Eleven motor and earth leads, up to 7 mm thick, hang in a slack loop between the moving top frame and the base, which stands still on the floor. This part holds the loop's upper end below a beam. 100 a year.

Datum: the middle of the slot in the beam's underside, y pointing toward the platform's middle. The beam is 40 wide and its slot takes M5 nuts. A comb clamps the leads flat against this part. It is 126 long and 16 wide, centred at y = 88, and held by two M5 screws 114 apart that reach 6 past its foot. Beyond it the leads run on in y and drop into the loop, moving all the time the platform runs.

An earth screw's washer comes within 73 of the datum along the beam. Load is only the leads' weight and tug. Hands reach it when leads are changed.

The load is slight, so the comb's screws set the thickness. They reach 6 in, and a 6 mm plate gives M5 a full 6 of thread without nuts behind, so one person can open the comb from below.

The plate is 130 long, just over the comb's 126, and its ends at 65 stay clear of the earth washer. It runs from 12 outboard of the slot to 110 inboard, 14 past the comb's foot. Two countersunk M5, 80 apart, hold it to the beam and leave the surface flat for the leads.

They leave over the inner edge and move there, so that edge is rounded to R4 on their side. The blank is laser cut in mild steel, then countersunk, tapped and rounded. Tumbling breaks the other edges for hands and cables, and powder coating finishes it, with the two M5 threads plugged to keep them clear.

The model, in FreeCAD:

```python
"""Cable tray.

The origin is the brief's datum, but y points outboard here, so the comb and the platform's middle lie toward -y. z points down, from the beam to the leads.
"""

import math
import FreeCAD as App
import Part
from FreeCAD import Vector

CLEAR = {3: 3.4, 4: 4.5, 5: 5.5, 6: 6.6, 8: 9, 20: 20.5}
SUNK_HEAD = {5: (11.2, 3), 6: (13.44, 4)}  # ISO 10642: head, key
PLATE_R = 8
TRAY_L = 130
TRAY_T = 6
TRAY_HOLES = 80
TRAY_ROUND = 4
TOP_TRAY_Y = (-110, 12)
TOP_REACH = 88
CLAMP_HOLES = 114
BOTH = (1, -1)


TRAY_BOLTS = [(s * TRAY_HOLES / 2, 0) for s in BOTH]


def comb_screws(reach=0):
    return [(s * CLAMP_HOLES / 2, -reach) for s in BOTH]


ys = TOP_TRAY_Y
reach = TOP_REACH

plate = Part.makeBox(TRAY_L, ys[1] - ys[0], TRAY_T, Vector(-TRAY_L / 2, ys[0], 0))
plate = plate.makeFillet(PLATE_R, [e for e in plate.Edges if e.BoundBox.ZLength > TRAY_T / 2])

# the leads leave over this edge
x = -TRAY_L
bend = TRAY_ROUND * (1 - math.sqrt(0.5))
round_start = Vector(x, ys[0] + TRAY_ROUND, TRAY_T)
round_middle = Vector(x, ys[0] + bend, TRAY_T - bend)
round_end = Vector(x, ys[0], TRAY_T - TRAY_ROUND)
sides = Part.makePolygon([round_end, Vector(x, ys[0], 0), Vector(x, ys[1], 0), Vector(x, ys[1], TRAY_T), round_start])
arc = Part.Arc(round_start, round_middle, round_end).toShape()
profile = Part.Face(Part.Wire(sides.Edges + [arc]))
plate = plate.common(profile.extrude(Vector(2 * TRAY_L, 0, 0)))

holes = [Part.makeCylinder(5 / 2, TRAY_T + 2, Vector(x, y, -1)) for x, y in comb_screws(reach)]
hole_r = CLEAR[5] / 2
head_r = SUNK_HEAD[5][0] / 2
sink = head_r - hole_r  # 90 degree countersink
for x, y in TRAY_BOLTS:
    holes.append(Part.makeCylinder(hole_r, TRAY_T + 2, Vector(x, y, -1)))
    holes.append(Part.makeCone(hole_r, head_r, sink, Vector(x, y, TRAY_T - sink)))
for hole in holes:
    plate = plate.cut(hole)

result = plate.removeSplitter()
Part.show(result)
```
